Please design the floor of the accumulator, the 500 mm wide box on a felling head that holds cut stems upright. Take x to the rear from the box's front corners and y from its middle.

A 5 mm front wall stands on the floor. Its front face runs from x 0 at y ±250 to x 28 at y ±60, and straight across between; beyond y -149 it is cut away above the floor for an arm. One end wall stands on the floor, at y 242 to 250, from x 6 to 72. The hanger's legs begin at x 135, and stems press at x -6 in the middle. A radio guard hangs below at x 105 to 110, y 136 to 214.

One gathering arm turns on a 20 mm pin at x 28, y -222. The floor carries one end of that pin, up to 15 kN sideways. The pin's head lies against the floor's underside, and a relief groove next to the head keeps 1.4 mm of the shank off the hole. The other arm is held elsewhere. Expect mud and wet; 150 a year.

This is a flat plate, so I laser-cut it from 6 mm S355 and zinc it with the welded box. The pin sets the thickness: 15 kN on 20 × 4.1 mm of hole, after the lead-in and the pin's groove, is 183 MPa, about half of the steel's yield of 355 MPa.

The front edge follows the wall but stands 6 to 8 mm ahead of it, which leaves a ledge for the weld. Over the last 9 mm to y 250 the rounded corner narrows this ledge to nothing, so the front weld stops short there. In the middle it lies at x 20, well behind the stems.

At the rear the plate is deepest in the middle, to x 133, 2 mm short of the hanger's legs. From y ±140 it tapers toward the ends, which saves weight but still covers the radio guard at y 214. Its outer corners are rounded, so branches slide off.

There is a single 20 mm H7 hole, for the one arm that stands on this plate. It is reamed in line with the pin's other support after welding, since welding would pull two finished holes apart.

The model, in CadQuery:

```python
"""Accumulator bottom."""

import cadquery as cq

EDGE = 0.5
SIDE_FRONT = 135
ACC_HALF = 250
ACC_T = 6
WALL_DEPTH = 28
WALL_FLAT = 60
ARM_PIVOT = (28, -222)
ARM_PIN = 20


def both_sides(half):
    """A half outline at positive y, followed by its mirror image."""
    return [*half, *((p[0], -p[1], *p[2:]) for p in reversed(half))]


def fit_hole(d, t):
    """An H7 hole through a plate t thick, with a lead-in on top."""
    return (
        cq.Workplane("XZ")
        .polyline([(0, 0), (d / 2, 0), (d / 2, t - EDGE), (d / 2 + EDGE, t), (0, t)])
        .close()
        .revolve(360, (0, 0, 0), (0, 1, 0))
    )


corners = both_sides([(SIDE_FRONT - 2, 140, 20), (100, ACC_HALF, 25), (-6, ACC_HALF, 8), (WALL_DEPTH - 8, WALL_FLAT, 40)])

part = cq.Workplane("XY").polyline([(x, y) for x, y, r in corners]).close().extrude(ACC_T)
for x, y, r in corners:
    part = part.edges(cq.selectors.NearestToPointSelector((x, y, ACC_T / 2))).fillet(r)

result = part.cut(fit_hole(ARM_PIN, ACC_T).translate((*ARM_PIVOT, 0)))
```
